Slot sensors beside a linear slide have to see where its carriage is, and this part, riding on the carriage at up to 500 mm/s, interrupts their light. The carriage's upright flank has two M4 threads 51 mm apart along the travel. Measured from that flank and from the threads' height, the sensors' 5 mm slots are centred 12.7 mm out, open at the top 10 mm below and end 18 mm below. The two limit sensors are 513 mm apart, and the second must trip after 451 mm of travel from the first. Dry rooms; 1,000 a year.

Two sensors 513 mm apart that trip after 451 mm of travel ask for a blade 62 mm long. That length also covers the two M4 holes at 51 mm, so the part is a plain strip, bent twice.

From its tab on the flank it steps outward with its underside 7.5 mm below the screws, 2.5 mm over the sensors' tops. The blade then hangs to 15.5 mm, which puts it 5.5 mm into the slots and 2.5 mm above their floors.

The sheet is 0.91 mm thick, so there is 2 mm of air on each side of the blade and the sensors need no careful setting sideways. Stainless 304 needs no coating, and unlike a clear or thin plastic it surely blocks the light. It is laser cut and bent at 1 mm inside radius, with the outer corners rounded 1 mm.

CAD program (CadQuery, mm):

```python
"""Sensor flag. Its tab lies on the carriage's flank at y = 0; the blade steps out and hangs down."""

import cadquery as cq
from cadquery.selectors import NearestToPointSelector

WIDTH = 104
CLEAR = {2: 2.2, 3: 3.4, 4: 4.5, 5: 5.5}
CARRIAGE_W = 105
FLANK_PITCH = 51
FLAG_HOLES = (-FLANK_PITCH / 2, FLANK_PITCH / 2)
TRACK_T = 6.5
TRACK_FACE = WIDTH / 2 + TRACK_T
SENSOR_W = 13.4
SENSOR_Y = TRACK_FACE + SENSOR_W / 2
FLAG_L, FLAG_T, FLAG_R, FLAG_TAB, FLAG_STEP, FLAG_DROP = 62, 0.91, 1, 5.5, 7.5, 15.5
FLAG_OUT = SENSOR_Y - CARRIAGE_W / 2


inner, outer, top = FLAG_OUT - FLAG_T / 2, FLAG_OUT + FLAG_T / 2, FLAG_T - FLAG_STEP
flag = (
    cq.Workplane("YZ")
    .polyline([(0, FLAG_TAB), (0, -FLAG_STEP), (inner, -FLAG_STEP), (inner, -FLAG_DROP),
               (outer, -FLAG_DROP), (outer, top), (FLAG_T, top), (FLAG_T, FLAG_TAB)])
    .close()
    .extrude(FLAG_L / 2, both=True)
    .edges(NearestToPointSelector((0, FLAG_T, top)) + NearestToPointSelector((0, inner, -FLAG_STEP)))
    .fillet(FLAG_R)
    .edges(NearestToPointSelector((0, 0, -FLAG_STEP)) + NearestToPointSelector((0, outer, top)))
    .fillet(FLAG_R + FLAG_T)
    .edges("|Y").edges("<Z or >Z")
    .fillet(FLAG_R)
    .faces("<Y").workplane(origin=(0, 0, 0))
    .pushPoints([(x, 0) for x in FLAG_HOLES])
    .hole(CLEAR[4])
)

result = flag
```
